- This tube is the pressure wall of a small air cylinder, and the piston slides in it. The product sells 1,200 a year.
- Heads: its ends stand in seats 30.48 mm across, whose floors are 36.58 mm apart. Spacers fix that distance. The tube must be gripped endways, but with no more than about 2 kN.
- End seals: an O-ring 29.87 × 1.78 mm in each seat, in a groove 33.17 mm across, is pushed over the tube.
- Piston: stainless steel, 26.84 mm across, needing 0.15 mm of clearance. Its O-ring stands 27.7 mm across before it enters.
- Air: up to 200 psi (1.38 MPa), filtered and without oil; the bore is greased once.
- Motion: 19 mm stroke, up to 300 mm/s.
- Temperature: -30 to +100 °C.

A metal tube would need its bore honed. I use phenolic laminate tube wound on a polished mandrel and leave the 26.99 mm bore as wound, so the piston and its seal run on the smooth resin skin. The outside is turned to 30.42 mm, which slides into the seats and squeezes the end seals by 23%.

The wall is 1.72 mm, and 200 psi stresses it to 1.38 × 26.99/(2 × 1.72) = 11 MPa.

Both ends have 20° ramps, 1.2 mm long, inside and out. The inner mouth opens to 27.9 mm and swallows the piston's ring; the outer tip is 29.5 mm and enters the end seals without cutting them. That leaves 76 mm² of end face, or 26 MPa at 2 kN.

The length is 36.63 mm, 0.05 mm more than the room, which gives the grip.

The part in FreeCAD (millimetres):

```python
"""Barrel."""

import FreeCAD as App
import Part
from FreeCAD import Vector
from math import radians, tan

IN = 25.4
bore = 1.0625 * IN
body_length = 2.06 * IN
ramp_length, ramp_angle = 1.2, 20  # lead-in for an O-ring
ramp_rise = ramp_length * tan(radians(ramp_angle))
front_t = 0.5 * IN
rear_t = 0.69 * IN
seat_d = 1.2 * IN
front_seat_depth, rear_seat_depth = 0.25 * IN, 0.32 * IN
spacer_length = body_length - front_t - rear_t
barrel_d = seat_d - 0.06
barrel_nip = 0.05  # matched to each set of spacers within 0.02
barrel_length = rear_seat_depth + spacer_length + front_seat_depth + barrel_nip


def half_section(*corners):
    """A closed outline of (radius, z) corners, to revolve about Z."""
    points = [Vector(r, 0, z) for r, z in corners]
    return Part.Face(Part.makePolygon(points + points[:1]))


inside, outside = bore / 2, barrel_d / 2
barrel = half_section(
    (inside, ramp_length), (inside + ramp_rise, 0), (outside - ramp_rise, 0), (outside, ramp_length),
    (outside, barrel_length - ramp_length), (outside - ramp_rise, barrel_length),
    (inside + ramp_rise, barrel_length), (inside, barrel_length - ramp_length),
).revolve(Vector(0, 0, 0), Vector(0, 0, 1), 360)

result = barrel
Part.show(result)
```
